A lift carriage has two upright side walls with an air cylinder and guides between them. We want their sloping rear edge and the bottom closed, because wafers pass nearby.

The walls are 10 mm thick and 130 mm apart over their outer faces. The datum is their lower rear corner, midway between them; that corner has a 5 mm radius. From there the edges rise to the rear, 35° from the vertical, for 130 mm. M3 threads stand square in these edges, 60 mm to each side, 25 and 112 mm up the slope. Forward of the datum the walls' lower edges run level for 21 mm, to the carriage plate.

The carriage runs in a lane 136 mm wide, and at the bottom of its stroke the lane's end is 5 mm below the datum. It moves at 150 mm/s. No load but handling. Make 300 a year.

The two faces to close meet along one line, so one sheet with one bend covers both. It is 1.5 mm 5052-H32, laser cut and bent by 55° on the brake.

The sheet is 130 mm wide, flush with the walls, which leaves 3 mm to each side of the lane. Below the walls it takes 1.5 mm of the 5 mm.

The sloping part is 128 mm long and ends just short of the walls' upper corner. The floor stops 1 mm before the carriage plate, so a small error in the bend cannot hold the hood off its screws. The inner bend radius is 2 mm. The walls' 5 mm corner stays clear of it, and the sheet lies flat on both edges.

Four M3 button screws hold it, all from the rear. The cut corners have 3 mm radii.

CAD program (build123d, mm):

```python
"""Carriage hood. The brief's datum, the walls' lower rear corner, lies at (0, 30, -90); y points to the rear and z up."""

import math
from typing import NamedTuple
from build123d import *

RIGHT = (1, 0, 0)
FRONT = (0, -1, 0)
UP = (0, 0, 1)
ORIGIN, SIDES, CUT = (0, 0, 0), (-1, 1), Mode.SUBTRACT
HOUSING_T = 35
FLOOR_T = 8
FLOOR_Y = FLOOR_T - HOUSING_T
SHEET_T, BEND_R, SHEET_CORNER = 1.5, 2, 3
GUIDE_15 = dict(w=15, h=10, pitch=40, block_w=32, block_l=58.8, top=16, under=4, holes=(25, 25))
BED_T = 10
CARRIAGE_T = 10
CARRIAGE_Y = FLOOR_Y + BED_T + GUIDE_15["top"]
CARRIAGE_BACK = CARRIAGE_Y + CARRIAGE_T
CHEEK_X = 55
CHEEK_T = 10
CHEEK_BOTTOM = -90
CHEEK_HEEL_Y = 30
CHEEK_RAKE = 35
HOOD_L = 128
HOOD_GAP = 1
CLEARANCE = {2: 2.4, 3: 3.4, 4: 4.5, 5: 5.5, 6: 6.6, 8: 9}
COUNTERBORE = {2: 4.2, 3: 6, 4: 8, 5: 9.5, 6: 11, 8: 14}
COUNTERSINK = 2.24  # ISO 10642: the head across, in diameters


class Screws(NamedTuple):
    """A pattern of like screws: where their heads bear, the way they point, the length that they pass freely, and how deep the heads are sunk."""
    kind: str
    d: float
    length: float
    seats: list
    way: tuple
    grip: float
    sunk: float = 0

    def at(self, *places):
        """The pattern at each of these places, which are all turned alike."""
        way = (places[0] * Pos(self.way)).position - places[0].position
        return self._replace(seats=[tuple((p * Pos(s)).position) for p in places for s in self.seats], way=tuple(way))

    def seen_from(self, place):
        return self.at(place.inverse())

    def mouths(self):
        return [Vector(s) + Vector(self.way) * self.grip for s in self.seats]


def facing(at, way, across=None):
    """A place at a point, its z along way."""
    return Plane(origin=at, x_dir=across, z_dir=way).location


RAKE_AT = Pos(0, CHEEK_HEEL_Y, CHEEK_BOTTOM) * Rot(-CHEEK_RAKE, 0, 0)
SHIELD_SCREWS = Screws("Button", 3, 6, [(x, SHEET_T, 365) for x in (-56, 2)], FRONT, SHEET_T)
HOOD_SCREWS = SHIELD_SCREWS._replace(seats=[(s * (CHEEK_X + CHEEK_T / 2), SHEET_T, z) for s in SIDES for z in (25, 112)]).at(RAKE_AT)
HALF_T = SHEET_T / 2
HOOD_LINE = [*(tuple((RAKE_AT * Pos(0, HALF_T, z)).position)[1:] for z in (HOOD_L, -HALF_T * math.tan(math.radians(90 - CHEEK_RAKE) / 2))),
             (CARRIAGE_BACK + HOOD_GAP, CHEEK_BOTTOM - HALF_T)]


def rounds(d, length, points=(ORIGIN,), way=UP, mode=Mode.ADD):
    with Locations(*[facing(p, way) for p in points]):
        Cylinder(d / 2, length, align=(Align.CENTER, Align.CENTER, Align.MIN), mode=mode)


def drill(d, depth, points=(ORIGIN,), way=UP):
    rounds(d, depth, points, way, CUT)


def countersink(d, depth, points, way):
    with Locations(*[facing(p, way) for p in points]):
        Cone(d / 2 + depth, d / 2, depth, align=(Align.CENTER, Align.CENTER, Align.MIN), mode=CUT)


def folded(corners):
    """The section of a bent sheet, from the corners of its middle line."""
    with BuildSketch() as sketch:
        with BuildLine():
            FilletPolyline(*corners, radius=BEND_R + SHEET_T / 2)
        trace(line_width=SHEET_T)
    return sketch.sketch


def along_x(sketch, x0, x1, mode=Mode.ADD):
    """Extrudes a sketch in (y, z)."""
    extrude(Plane.YZ.offset(min(x0, x1)) * sketch, abs(x1 - x0), dir=RIGHT, mode=mode)


def round_corners(part):
    """Rounds the corners of a sheet's cut outline."""
    fillet([edge for edge in part.edges() if math.isclose(edge.length, SHEET_T, abs_tol=0.001)], SHEET_CORNER)


def clear(screws):
    """Clearance holes, with their counterbores or countersinks."""
    drill(CLEARANCE[screws.d], screws.grip, screws.seats, screws.way)
    if screws.sunk:
        drill(COUNTERBORE[screws.d], screws.sunk, screws.seats, -Vector(screws.way))
    if screws.kind == "Countersunk":
        countersink(screws.d, (COUNTERSINK - 1) * screws.d / 2, screws.seats, screws.way)


with BuildPart() as part:
    along_x(folded(HOOD_LINE), -CHEEK_X - CHEEK_T, CHEEK_X + CHEEK_T)
    round_corners(part)
    clear(HOOD_SCREWS)

result = part.part
```
